- Right wall of a plastic granulator's cutting chamber. With the left wall it carries rotor, hopper and drive. Dusty. 40 a year.
- Datum: rotor axis, and the chamber face 400 mm right of the machine's middle.
- Bearing housing, outside: 500 g6 spigot, 18 mm deep, then a 21.5 mm wear ring; eight M12 on a 550 circle. Both bearings must line up. The 426 mm rotor goes in here.
- Two knife beams, two walls and the 40 mm square motor arm meet the chamber face.
- An 8 mm liner has to lie flush above the knives.
- The hopper rests 351 mm above the axis. Outside, its hinge arm takes five M16 screws, and the bracket of its tilt cylinder two.
- Two legs: M16 screws 270 and 404 mm below the axis.
- Below, the screen bin's forks reach 411 mm from the middle. Its lift swings down through the plate's plane: 30 mm pins 172 mm forward, 356 mm down, and 126 mm rearward, 387 mm down; then a 56 mm high arm to its pivot, 360 mm rearward, 412 mm down.
- Peak cut: 1,450 N·m / 0.21 m = 6.9 kN.

The plate has to hold a bearing in line with its partner across the chamber, and still let the bin swing out below. I cut it from 40 mm S355, which welds well, and weld the beams, the walls and the motor arm to it. The 500 H7 bore is machined only after that, in line with the opposite one, so weld shrinkage cannot shift it. The 426 mm rotor passes through it.

The 40 mm take the spigot and the wear ring, 18 + 21.5 = 39.5 mm, so the ring ends 0.5 mm short of the chamber face. They also give the M16 leg screws their thread in the plate itself.

An 8 mm pocket takes the liner. Lower down, a 15 mm relief leaves the bin's forks 4 mm of air, and 25 mm of steel behind it. The arch in the lower edge follows the lift with at least 3 mm to spare. Some 100 mm of plate remains between arch and bore.

The part in CadQuery (millimetres):

```python
"""Right side plate."""

import math
import cadquery as cq


def turned(point, angle, origin=(0, 0)):
    c, s = math.cos(math.radians(angle)), math.sin(math.radians(angle))
    return (origin[0] + point[0] * c - point[1] * s, origin[1] + point[0] * s + point[1] * c)


def about(datum, points):
    return [(p[0] - datum[0], p[1] - datum[1], *p[2:]) for p in points]


def circle_of(count, diameter, start):
    return [turned((diameter / 2, 0), start + k * 360 / count) for k in range(count)]


def grid(xs, ys):
    return [(x, y) for x in xs for y in ys]


PITCH = {5: 0.8, 6: 1, 8: 1.25, 12: 1.75, 16: 2}
AXIS = (0, 832)
TILT = 22.5  # of the knife plane, front high
HALF, SIDE_T = 400, 40
FRONT_Y, REAR_Y, BOTTOM_Z, TOP_Z = -452, 614, 400, 1183
NOSE = [(-372, TOP_Z), (FRONT_Y, 1098)]
ARCH = [(-280, BOTTOM_Z), (-280, 508, 20), (195, 458, 10), (205, 468, 10), (395, 448, 10), (395, BOTTOM_Z)]  # clears the lift
RELIEF, RELIEF_DEEP = [(FRONT_Y, BOTTOM_Z), (260, BOTTOM_Z), (260, 535, 20), (-232, 550, 20), (-232, 606, 20), (FRONT_Y, 606)], 15  # for the bin's forks
SIDE_BORE = 500
SLING_D, SLING_HOLES = 36, [(-291, 1056), (338, 783)]
POST_HOLES, SPARE_HOLES = [(-291, 1132), (405, 898), (355, 685)], [(475, 633), (595, 581)]
EYE_BOLT_Y = -349


def chamber(u, t):
    return turned((u, t), -TILT, AXIS)


def t_at(u, z):
    return (z - chamber(u, 0)[1]) / math.cos(math.radians(TILT))


FRONT_BEAM_T = 40
FRONT_WALL_U = (-306, -266)
REAR_WALL_U = (226, 256)
WEAR_T = 8
WEAR_CORNER = 12
WEAR_U, WEAR_FOOT = (FRONT_WALL_U[1] + 2, REAR_WALL_U[0] - 2), FRONT_BEAM_T + 2
WEAR_POCKET = [(*chamber(WEAR_U[0], WEAR_FOOT), WEAR_CORNER), chamber(WEAR_U[1], WEAR_FOOT), *[chamber(u, t_at(u, TOP_Z + 30)) for u in WEAR_U[::-1]]]
WEAR_SCREWS = [(-165, 1065), (-20, 1135), (130, 1145), (280, 1145), (175, 1065), (250, 1000)]
KEEPER_U = (258, 282)
KEEPER_T = 37.5
KEEPERS = [chamber(-u, -KEEPER_T) for u in KEEPER_U]
FLANGE_CIRCLE = 550
FLANGE_SCREWS = circle_of(8, FLANGE_CIRCLE, TILT)
LEG_Y = (-360, 476)
LEG_SCREWS = grid((-38, 38), (428, 562))
HINGE_SCREWS = [*grid((332, 450), (1077, 1157)), (564, 1157)]
HINGE_SLING = (534, 1113)
BRACKET_SCREWS = [(-135, 1163), (-62, 1163)]
VALVE_LEG_SCREWS = grid((-345,), (1075, 1125))
LEVER_CLIPS = grid((540,), (760, 1037))
HOSE_HOLE, HOSE_HOLE_D = chamber(-333, 150), 30
CLIPS = {  # on each face: the oil hoses' place, the way to the clip's screw, and the clip's size
    "right": {"cover 1": (-305, 990, 145, 16), "pump 1": (-400, 870, 180, 16), "pump 2": (-400, 730, 180, 16), "lift 1": (-320, 900, 180, 16), "lift 2": (-285, 690, 205, 16),
              "lift 3": (-125, 545, 250, 16), "lift 4": (60, 520, 270, 16), "lift 5": (230, 525, 270, 16)},
    "top": {"right top": (HALF + SIDE_T / 2, -205, -90, 16)},
}


def clip_reach(size):
    return size / 2 + 8.5


def clip_screws(face):
    return [turned((clip_reach(size), 0), angle, at) for *at, angle, size in CLIPS[face].values()]


def plate(corners, thick):
    body = cq.Workplane("XY").polyline([c[:2] for c in corners]).close().extrude(thick)
    for x, y, *radius in corners:
        if radius:
            body = body.edges(cq.selectors.NearestToPointSelector((x, y, thick / 2))).fillet(radius[0])
    return body


def drill(plane, points, diameter, depth, way=1):
    return plane.pushPoints(points).circle(diameter / 2).extrude(way * depth)


def tap(plane, points, size, depth, way=1):
    """A blind thread; its core hole goes three pitches deeper."""
    core = drill(plane, points, size - PITCH[size], depth + 3 * PITCH[size], way)
    return drill(plane, points, size, depth, way).union(core)


SIDE_OUTLINE = [(FRONT_Y, BOTTOM_Z), *ARCH, (REAR_Y, BOTTOM_Z), (REAR_Y, TOP_Z), *NOSE]

inside = cq.Workplane("XY")
outside = cq.Workplane("XY", origin=(0, 0, SIDE_T))
pocket = cq.Workplane("XY", origin=(0, 0, WEAR_T))
top = cq.Workplane("XZ", origin=(0, TOP_Z - AXIS[1], SIDE_T / 2))

wall = (
    plate(about(AXIS, SIDE_OUTLINE), SIDE_T)
    .cut(drill(inside, [(0, 0)], SIDE_BORE, SIDE_T))
    .cut(plate(about(AXIS, RELIEF), RELIEF_DEEP))
    .cut(plate(about(AXIS, WEAR_POCKET), WEAR_T))
    .cut(drill(inside, about(AXIS, [*SLING_HOLES, HINGE_SLING]), SLING_D, SIDE_T))
    .cut(drill(inside, about(AXIS, POST_HOLES), 12, SIDE_T))
    .cut(drill(inside, about(AXIS, [*[(y + dy, z) for y in LEG_Y for dy, z in LEG_SCREWS], *HINGE_SCREWS, *BRACKET_SCREWS]), 16, SIDE_T))
    .cut(tap(outside, FLANGE_SCREWS, 12, 20, -1))
    .cut(tap(pocket, about(AXIS, WEAR_SCREWS), 8, 15))
    .cut(tap(inside, about(AXIS, KEEPERS), 6, 12))
    .cut(tap(top, [(EYE_BOLT_Y, 0)], 16, 30))
    .cut(tap(top, [(clip_screws("top")[0][1], 0)], 5, 10))
    .cut(drill(inside, about(AXIS, SPARE_HOLES), 12, SIDE_T))
    .cut(drill(inside, about(AXIS, [HOSE_HOLE]), HOSE_HOLE_D, SIDE_T))
    .cut(tap(outside, about(AXIS, VALVE_LEG_SCREWS), 8, 16, -1))
    .cut(tap(outside, about(AXIS, clip_screws("right")), 5, 10, -1))
    .cut(tap(inside, about(AXIS, LEVER_CLIPS), 5, 10))
)

result = wall
```
